Crews reload our fuse tube by drawing a cartridge down through it until two spring fingers latch at the lower end. We want the ring that they latch in and that passes on 20 A.

Heights are from the end of the moulded tube, 22 mm outside. A fibre liner, 9.5 mm bore and 13.2 mm outside, ends 6 mm above it. A hard pull in loading can push the liner down on the ring.

The fingers are 3 mm wide and 0.61 mm thick, and their tips latch at height 0. They must pass downward, spread freely to 11.1 mm across, travel 3 mm too far, and be guided back. A spring then pulls them up with 80 N.

A bronze clip takes the current on. Its flat eye, 0.91 mm thick with a 15.1 mm hole, lies 4 mm below the tube's end. Its leg turns up 11.2 mm from the axis, with a 1.85 mm inside radius.

Arc gas blows through the bore. 20,000 a year.

Every working surface here is round, so the ring is turned from bar. I choose C260 brass because a thin collar has to be rolled over cold, which free-cutting brass takes badly. It is silvered.

The throat is 8.8 mm, so the fingers are squeezed as they pass and spring out below it. There a 10.5 mm recess gives them a ledge 0.85 mm wide, enough for their full thickness. The spring loads it with 80 / (2 × 3 × 0.61) = 22 MPa. Below, the recess opens as a cone to 13 mm. Fingers drawn 3 mm too far spread freely in it, and it closes them again on the way back.

The ring is moulded into the tube. A 16 mm flange above a 14 mm neck locks it against the liner's push.

The clip's eye fits over a 15 mm collar with a 1 mm wall, which is rolled outward to hold it. The 22 mm rim has a 1.6 mm bevel; a square corner would foul the clip's bend.

The part in CadQuery (millimetres):

```python
"""Ring contact."""

import cadquery as cq

CORE_D = 22
NECK_END = -108
LINER_BORE = 9.5
LINER_Z = (-102, 24)
RING_T = 4
THROAT_D = 8.8
FINGER_SEAT_D = 10.5
CLIP_T = 0.91
RING_COLLAR = 15


def spun(corners):
    """A body of revolution about z from corners (r, z)."""
    return cq.Workplane("XZ").polyline(corners).close().revolve(360, (0, 0, 0), (0, 1, 0))


RING_MOUTH = FINGER_SEAT_D / 2 + 1.25  # wider than the free fingers
RING_CONTACT = [(RING_COLLAR / 2, -RING_T), (CORE_D / 2 - 1.6, -RING_T), (CORE_D / 2, 1.6 - RING_T), (CORE_D / 2, 0), (7, 0), (7, 3), (8, 3), (8, LINER_Z[0] - NECK_END),
                (LINER_BORE / 2, LINER_Z[0] - NECK_END), (THROAT_D / 2, 3), (THROAT_D / 2, 0), (FINGER_SEAT_D / 2, 0), (FINGER_SEAT_D / 2, -1.5), (RING_MOUTH, -RING_T)]

under = -RING_T - CLIP_T
# its collar is rolled over the clip's eye
result = spun([*RING_CONTACT, (RING_MOUTH, under - 0.7), (RING_COLLAR / 2 + 0.4, under - 0.7), (RING_COLLAR / 2 + 0.8, under), (RING_COLLAR / 2, under)])
```
